Design the cover for a humanoid's hip drive, which sits on the inner side of each thigh, where the legs pass each other.

- The drive is round and stepped: 130 mm across up to 31 mm out from its mounting face (datum), 111 mm up to 53 mm, and 90 mm up to its end at 61.5 mm.
- It is bolted to a ring 148 mm across, which ends at the datum.
- Eight M3 threads, 9 mm deep, point inward round the drive, 6.5 mm out from the datum, at 15, −15, −45, −75, 165, 195, 225 and 255 degrees; 90 degrees points up and back, at 45 degrees.
- An 8 mm power lead comes in from above, at 90 degrees. It passes through the ring's bracket 7 mm out from the datum, runs along the drive and plugs into its top 58.6 mm out.
- Room: no more than 90 mm out from the datum, to keep clear of the other leg, and 155 mm across: at the top, the ring's bracket reaches 45 mm out over the cover, and its nearest edges are 77.5 mm from the drive's axis.
- It gets knocked by the other leg and by hands. Nothing may stand out that could catch.
- 60 a year, and no budget for moulds.

The drive's threads point inward, so the cover is a cup that slips over the drive and is screwed through its side. It is 152 mm across, which clears the bracket by 1.5 mm, stands on the ring's edge and reaches 71 mm out. That leaves 7 mm in front of the drive and 8.5 mm around it for the lead.

Inside the rim, a 10 mm post stands at each screw and reaches to the drive's housing. Knocks then go into aluminium and don't bend the wall. The button heads seat at a radius of 74.5 mm, so only about 0.15 mm of their rounded tops stands out. A powder print of this size can come out 0.4 mm small across, which brings each post 0.2 mm nearer the housing; with a close fit of 0.05 mm, some covers wouldn't slip on. The posts therefore end 0.3 mm off the housing, and the screws close that gap.

The outer edge is generously rounded, so the other leg slides off it. An 18 mm wide opening at the top lets the lead in and is open to the rim, so the cover can be fitted with the lead in place. It reaches 64 mm out, because the lead's far side lies at 62.6 mm where it enters the drive; an opening that ended level with the drive, at 61.5 mm, would pinch the lead by 1.1 mm.

The wall is 2.5 mm of PA12, powder printed, since 60 a year don't repay a mould. Two shallow grooves divide the surface.

The part in FreeCAD (millimetres):

```python
"""Hip drum. The cover of the hip drive, about z; its rim stands on the ring at z = 0, the datum, and it reaches out toward -z. 90 degrees is +y."""

import math
import FreeCAD as App
import Part
from FreeCAD import Vector

CLEAR = {2: 2.4, 2.5: 2.9, 3: 3.4, 4: 4.5, 5: 5.5, 6: 6.6, 8: 9}  # ISO 273
DRUM_GAP = 0.3  # from the posts to the housing, for a print that comes out small; the screws close it
WALL = 2.5
POST = 10
POST_BORE = 6.2
A_OUTSIDE = 130  # hip pitch, knee
GEAR_REAR = -13
DRUM = 152
DRUM_SCREWS, DRUM_SEAT, DRUM_SEAMS = (15, -15, -45, -75, 165, 195, 225, 255), 74.5, (-38, 58)  # angles round the rim; the heads' radius; a seam round the side and one on the face


def polar(r, angle):
    return (r * math.cos(math.radians(angle)), r * math.sin(math.radians(angle)))


def outline(*corners):
    """A polygon whose corners (x, z, radius) are rounded."""
    points, runs = [Vector(c[0], 0, c[1]) for c in corners], []
    for k, corner in enumerate(corners):
        p, r = points[k], corner[2] if len(corner) > 2 else 0
        if not r:
            runs.append([p])
            continue
        a, b = (points[k - 1] - p).normalize(), (points[(k + 1) % len(points)] - p).normalize()
        half = a.getAngle(b) / 2
        middle = (a + b).normalize()
        runs.append([p + a * (r / math.tan(half)), p + middle * (r / math.sin(half) - r), p + b * (r / math.tan(half))])
    edges = []
    for run, following in zip(runs, runs[1:] + runs[:1]):
        if len(run) > 1:
            edges.append(Part.Arc(*run).toShape())
        if (following[0] - run[-1]).Length > 1e-6:
            edges.append(Part.LineSegment(run[-1], following[0]).toShape())
    return Part.Face(Part.Wire(edges))


def turned(profile):
    """The solid of a half section about z."""
    return profile.revolve(Vector(0, 0, 0), Vector(0, 0, 1), 360)


def ring(bore, outside, z0, z1):
    outer = Part.makeCylinder(outside / 2, z1 - z0, Vector(0, 0, z0))
    inner = Part.makeCylinder(bore / 2, z1 - z0 + 2, Vector(0, 0, z0 - 1))
    return outer.cut(inner)


def drum_rods(start, end, d):
    """Cylinders from one radius to another, along the hip drum's screws into the gear housing."""
    rods = []
    for a in DRUM_SCREWS:
        x, y = polar(start, a)
        rods.append(Part.makeCylinder(d / 2, end - start, Vector(x, y, GEAR_REAR / 2), Vector(*polar(1, a), 0)))
    return rods


piece = turned(outline((0, -71), (48, -71, 30), (72, -50, 30), (DRUM / 2, -22, 80), (DRUM / 2, 0), (0, 0)))
room = turned(outline((0, -68.5), (47, -68.5, 27.5), (69.6, -48.7, 27.5), (DRUM / 2 - WALL, -21.8, 77.5), (DRUM / 2 - WALL, 0), (0, 0)))
piece = piece.cut(room.cut(drum_rods(A_OUTSIDE / 2 + DRUM_GAP, DRUM, POST)))

piece = piece.cut(drum_rods(A_OUTSIDE / 2, DRUM, CLEAR[3]))
piece = piece.cut(drum_rods(DRUM_SEAT, DRUM, POST_BORE))

side, face = DRUM_SEAMS
piece = piece.cut([ring(DRUM - 6.6, DRUM, side - 0.8, side + 0.8), ring(face - 3, face, -71, -70.2)])
piece = piece.cut(Part.makeBox(18, 40, 65, Vector(-9, 50, -64)))  # cable way, to beyond the lead's far side at -62.6

result = piece
Part.show(result)
```
